On a 12.7 mm hexagonal shaft, 14.7 mm over the corners, two soft wheels must stay in place between two shielded ball bearings. This part fills the 45.2 mm between a bearing's inner ring and the nearest wheel's hub. The ring is 19 mm across, and the bearing's fixed shield begins right outside it, 0.5 mm back from the ring's face; from 24 mm outward the fixed outer ring is flush with that face. The stack is clamped endwise with about 1 kN and turns at 3,000 rpm, while the hexagon carries all the torque. A year's robot needs two.

Only endwise pressure acts on this part, so a plain round tube is enough; it needs no hexagon inside. It is sawn to 45.2 mm from ABS tube, which is light and cuts cleanly.

The outside is 19 mm, the same as the bearing's inner ring. Anything larger would overhang the shield with only 0.5 mm between them, and beyond 24 mm it would rub on the outer ring. A 2 mm wall leaves a 15 mm bore, which passes the shaft's corners with about 0.2 mm to spare on each side, so the tube stays centred without a fit of its own.

The wall's section is 107 mm². Under 1 kN that gives about 9 MPa, well below what ABS bears. The ends must be sawn square, as they set the wheels' position along the shaft.

The part in FreeCAD (millimetres):

```python
"""Feeder spacer."""

import FreeCAD as App
import Part
from FreeCAD import Vector

BEARING_W = 8
FLANGE_T = 1.6
SPACER_D = 19
SPACER_WALL = 2
PLATE_T = 5
TOWER_GAP = 174
SOFT_W = 25.4
FEEDER_BEARING = TOWER_GAP / 2 + PLATE_T + FLANGE_T
length = FEEDER_BEARING - BEARING_W - SOFT_W - 30 / 2

tube = Part.makeCylinder(SPACER_D / 2, length)
bore = Part.makeCylinder(SPACER_D / 2 - SPACER_WALL, length + 2, Vector(0, 0, -1))

result = tube.cut(bore)
Part.show(result)
```
